This plate carries the drive of a robot's carriage out to the rack beside its track. 60 a year.

Datum: the gearbox axis, which is upright; x along the track, y away from it.

- Gearbox, standing on top: 130 mm pilot, four M10 on a 165 circle. The pinion hangs below, its middle 80 mm under the carriage plate. At its teeth, y = −40, the rack pushes on it with up to 10 kN along x and 3.6 kN outward.
- The carriage plate lies on top as far out as y = −77. Backlash is set by shifting the drive, then locked.
- For y below −77, guide blocks leave x = ±80.5 free, and a rail leaves 22 mm of height.
- The cable chain's end sits on top, with two M6 at x = 242.5, y = 41 and 85.
- A rack oiler screws in at x = 126, y = −4 (M12 x 1).
- A pinion guard hangs on the outer edge at y = 82, by two M6 at x = ±40.
- Nothing beyond y = 120.

The rail leaves 22 mm, so I use 20 mm S235 plate, cut to outline, then bored, drilled and tapped. The main part is 156 wide, which passes between the guide blocks with 2.5 mm each side. An arm reaches out to x = 265 for the oiler and the chain.

Four M12 threads at x = ±50, y = −147 and −107 take screws from above. Clearance holes in the carriage plate let the drive slide until the backlash is right. Then two 10 mm dowel holes, 132 apart, are reamed through both plates. The force on the pinion's teeth acts 87 mm from the dowels, so one of them may carry 9.8 kN, or 125 MPa in shear, if the screws slip.

The pinion's low position also twists the plate, with 0.7 kNm: about 37 MPa at the carriage's edge. Beside the pilot bore only 13 mm of metal is left, but the gearbox flange is screwed over it and stiffens it.

The part in FreeCAD (millimetres):

```python
"""Drive plate. The gearbox axis stands at x = 205, y = 425; z = 0 is the plate's underside."""

import math
import FreeCAD as App
import Part
from FreeCAD import Vector

PZ = Vector(0, 0, 1)
NY = Vector(0, -1, 0)
PITCH = {3: 0.5, 4: 0.7, 5: 0.8, 6: 1, 8: 1.25, 10: 1.5, 12: 1.75, 16: 2, 20: 2.5}
TAP_DRILL = {3: 2.5, 4: 3.3, 5: 4.2, 6: 5, 8: 6.8, 10: 8.5, 12: 10.2, 16: 14, 20: 17.5}
CLEARANCE = {3: 3.4, 4: 4.5, 5: 5.5, 6: 6.6, 8: 9, 10: 11, 12: 13.5, 16: 17.5, 20: 22}
LEAD = 0.8  # lead-in chamfers


def polar(radius, angle):
    return radius * math.cos(math.radians(angle)), radius * math.sin(math.radians(angle))


def ring(x, y, pcd, count):
    """A bolt circle; it straddles the centre lines."""
    places = [polar(pcd / 2, 180 / count + 360 * k / count) for k in range(count)]
    return [(x + u, y + v) for u, v in places]


def grid(us, vs):
    return [(u, v) for u in us for v in vs]


def broken(outline):
    """The outline with each corner (u, v, chamfer) broken."""
    points = []
    for k, (u, v, *size) in enumerate(outline):
        if size and size[0]:
            for a, b, *_ in (outline[k - 1], outline[(k + 1) % len(outline)]):
                part = size[0] / math.hypot(a - u, b - v)
                points.append((u + (a - u) * part, v + (b - v) * part))
        else:
            points.append((u, v))
    return points


def polygon(points):
    return Part.Face(Part.makePolygon(points + points[:1]))


GAUGE = 610
BEAM = 80
RACK = 39
RACK_MODULE = 4
RACK_PINION = 20
LEDGE_LIP = 5
RACK_Y = (GAUGE + BEAM) / 2 + LEDGE_LIP
PINION_Y = RACK_Y + RACK - RACK_MODULE + RACK_MODULE * RACK_PINION / 2
CARRIAGE_ENDS = (-320, 430)
CARRIAGE_MIDDLE = sum(CARRIAGE_ENDS) / 2
DRIVE_X, DRIVE_W, DRIVE_T = CARRIAGE_MIDDLE + 150, 156, 20
DRIVE_BOLTS = grid((DRIVE_X - 50, DRIVE_X + 50), (278, 318))
DRIVE_DOWELS = grid((DRIVE_X - 66, DRIVE_X + 66), (298,))  # reamed through both plates once the pinion's backlash is set
GEARBOX_PILOT = 130
GEARBOX_PCD = 165
CHAIN_Y = 488
CHAIN_W = 96
CHAIN_TONGUE = 45
CHAIN_END = 470
CHAIN_BOLTS = [(-CHAIN_TONGUE / 2, y) for y in (-22, 22)]
FELT_TEETH = 18
OILER_AT, DRIVE_REAR = (DRIVE_X + 126, PINION_Y - RACK_MODULE * (RACK_PINION - FELT_TEETH) / 2), PINION_Y + 82
DRIVE_OUTLINE = [
    (DRIVE_X - DRIVE_W / 2, 260, 8),
    (DRIVE_X + DRIVE_W / 2, 260, 8),
    (DRIVE_X + DRIVE_W / 2, 355),
    (CHAIN_END, 355, 20),
    (CHAIN_END, CHAIN_Y + CHAIN_W / 2 + 4, 8),
    (CHAIN_END - CHAIN_TONGUE - 4, CHAIN_Y + CHAIN_W / 2 + 4, 8),
    (CHAIN_END - CHAIN_TONGUE - 4, 440, 8),
    (DRIVE_X + DRIVE_W / 2, 440, 8),
    (DRIVE_X + DRIVE_W / 2, DRIVE_REAR, 8),
    (DRIVE_X - DRIVE_W / 2, DRIVE_REAR, 8),
]
GEARBOX_SCREWS = ring(DRIVE_X, PINION_Y, GEARBOX_PCD, 4)
GUARD_SCREWS = (-40, 40)

plate = polygon([Vector(x, y, 0) for x, y in broken(DRIVE_OUTLINE)]).extrude(PZ * DRIVE_T)

# Gearbox pilot, with its lead-in at the top
r = GEARBOX_PILOT / 2
seat = polygon([
    Vector(0, 0, -1),
    Vector(r, 0, -1),
    Vector(r, 0, DRIVE_T - LEAD),
    Vector(r + LEAD, 0, DRIVE_T),
    Vector(0, 0, DRIVE_T),
]).revolve(Vector(0, 0, 0), PZ, 360)
plate = plate.cut(seat.translated(Vector(DRIVE_X, PINION_Y, 0)))

# Holes right through the plate; tapped holes have the thread's outside diameter
through = [
    (CLEARANCE[10], GEARBOX_SCREWS),
    (12, DRIVE_BOLTS),
    (6, [(CHAIN_END + u, CHAIN_Y + v) for u, v in CHAIN_BOLTS]),
    (12, [OILER_AT]),
    (10, DRIVE_DOWELS),
]
for d, places in through:
    for x, y in places:
        plate = plate.cut(Part.makeCylinder(d / 2, DRIVE_T + 2, Vector(x, y, -1)))

# Tapped holes for the guard in the rear edge
for u in GUARD_SCREWS:
    at = Vector(DRIVE_X + u, DRIVE_REAR, DRIVE_T / 2)
    plate = plate.cut(Part.makeCylinder(TAP_DRILL[6] / 2, 13 + 3 * PITCH[6], at, NY))
    plate = plate.cut(Part.makeCylinder(6 / 2, 13, at, NY))

result = plate
Part.show(result)
```
